Steel ballast sits in an open pocket in a 16 mm plastic ball on a spinning drone, and needs a cover.

From the ball's centre, z up:
- the ball is cut flat at z = 5, and the steel's top is flush with that face;
- the steel is 10 mm square in a pocket 10.4 mm square, whose corners break out of the ball;
- beside the flat, parts of the ball's rod sockets may rise outside a 12.8 mm circle;
- the drone flies the other way up, so the 7 g of steel hangs towards the cover;
- the steel is itself glued into the pocket;
- the ball circles 66 mm from the drone's spin axis, at up to 16 turns a second in hover and up to 27 at the motor's peak torque;
- the cover should continue the ball's outline and add little mass.

Ten covers a year are needed, for indoor use.

The cover is a slice of the same 16 mm ball, from z = 5.05 up, so it completes the outline and leaves 0.05 mm for glue. It is 2.95 mm high in the middle.

Its diameter is trimmed to 11.6 mm. That keeps 0.6 mm clear of the 12.8 mm circle all round, and still reaches 0.6 mm past the middle of each pocket side, on to the ball's rim. The steel's corners stay in view; covering them would take a lid of almost 14 mm, which does not fit the circle.

The trimming also leaves an upright edge almost 0.5 mm high instead of a sharp one of 51°, though a filament printer could lay down either.

It is printed in PLA on its flat face, without supports, and glued to the steel. The steel's own glue in the pocket holds its hanging load of 0.07 N, and the pocket's wall takes the 13 N with which the fastest spin drives it outwards. The cover's glue has only the cover to hold: at 0.23 g, that spin pulls it sideways with 0.44 N, which over some 90 mm² of glue is about 0.005 N/mm².

CAD program (CadQuery, mm):

```python
"""Weight lid."""

import cadquery as cq

GLUE = 0.05  # bond line
BALL_D = 16
BLOCK_TOP = 5
LID_D = 11.6

lid = cq.Workplane("XY", origin=(0, 0, BLOCK_TOP + GLUE)).circle(LID_D / 2).extrude(BALL_D)

result = cq.Workplane("XY").sphere(BALL_D / 2).intersect(lid)
```
